Two parts of a toy's drilling head are held apart on a screw, and this piece fills the gap. It sits high up in plain view, so it should catch the eye.

- The gap is 10.5 mm between two flat, parallel faces, each 16.5 mm wide. One has a round hole for the screw. The other has a slot, 8.3 mm wide and 23.8 mm long, that runs right across behind the piece, and its rounded edges leave 14.1 mm of its width flat.
- An 8 mm screw passes through the middle and clamps the three together. A child slides the piece on by hand.
- Working the toy adds 9 N along the screw to its tightening.
- A round bush, 10.4 mm in diameter, runs parallel to the screw 25 mm away and must stay clear.
- 20,000 a year, for indoor play and dry sand.

The length is settled by the gap; the outside is free. A round body of 15.5 mm nearly fills the 16.5 mm faces, and it stays 12 mm clear of the bush. On the face with the round hole the clamping load spreads over a wide ring. On the other the slot cuts that ring in two, and only some 40 mm² bears, beside the slot. That is enough: 200 N of tightening and the 9 N press there with 209 / 40 = 5.2 MPa, and ABS yields at about 40 MPa.

Round an 8.3 mm bore this would leave walls of some 3.5 mm, which sink as they cool. Six flutes, 1.2 mm deep, thin them to little over 2 mm at intervals, and they give fingers a grip and catch the light. Their edges are rounded to 0.6 mm.

It is moulded in ABS, which plates well, and then plated bright. It stands upright on a core pin in a plain mould. The outside narrows by about 0.3 mm a side over its length and the bore by 0.1 mm, so it comes out without marks.

The model, in FreeCAD:

```python
"""Spacer."""

import math

import FreeCAD as App
import Part
from FreeCAD import Vector

HOLE = 8.3
EDGE = 0.6
DRAFT = 0.6
SLOPE = math.tan(math.radians(DRAFT))
SPACER_D, SPACER_L, FLUTES, FLUTE_D, FLUTE_DEEP = 15.5, 10.5, 6, 4, 1.2


def core_pin(mouth, end, diameter):
    """The cutter for the screw's drafted bore, widest at its mouth."""
    length = abs(end - mouth)
    return Part.makeCone(diameter / 2, diameter / 2 - length * SLOPE, length,
                         Vector(0, 0, mouth), Vector(0, 0, end - mouth))


def polar(radius, angle):
    """The point at a radius and an angle in radians."""
    return Vector(radius * math.cos(angle), radius * math.sin(angle), 0)


def towards(start, target, distance):
    """The point at a distance from start on the way to target."""
    return start + (target - start).normalize() * distance


def fluted_section():
    """The fluted outline at z = 0, its corners rounded by EDGE."""
    radius, flute_r = SPACER_D / 2, FLUTE_D / 2
    flute_at = (SPACER_D + FLUTE_D) / 2 - FLUTE_DEEP
    # each rounding touches the outer circle from inside and the flute from outside
    round_at = radius - EDGE
    spread = math.acos((round_at**2 + flute_at**2 - (flute_r + EDGE)**2) / (2 * round_at * flute_at))
    step = 2 * math.pi / FLUTES

    edges = []
    for i in range(FLUTES):
        angle = math.radians(30) + i * step
        flute = polar(flute_at, angle)
        ends = []
        for side in (-1, 1):
            centre = polar(round_at, angle + side * spread)
            outer = polar(radius, angle + side * spread)
            inner = towards(flute, centre, flute_r)
            middle = towards(centre, (outer + inner) * 0.5, EDGE)
            ends.append((outer, middle, inner))
        (a, a_mid, b), (d, d_mid, c) = ends
        following = polar(radius, angle + step - spread)
        edges += [
            Part.Arc(a, a_mid, b).toShape(),
            Part.Arc(b, polar(flute_at - flute_r, angle), c).toShape(),
            Part.Arc(c, d_mid, d).toShape(),
            Part.Arc(d, polar(radius, angle + step / 2), following).toShape(),
        ]
    return Part.Wire(edges)


section = fluted_section()
top = section.copy()
top.scale(1 - 6 * SPACER_L * SLOPE / SPACER_D, Vector(0, 0, 0))
top.translate(Vector(0, 0, SPACER_L))
part = Part.makeLoft([section, top], True, True)
part = part.cut(core_pin(0, SPACER_L, HOLE + 2 * SPACER_L * SLOPE))

result = part
Part.show(result)
```
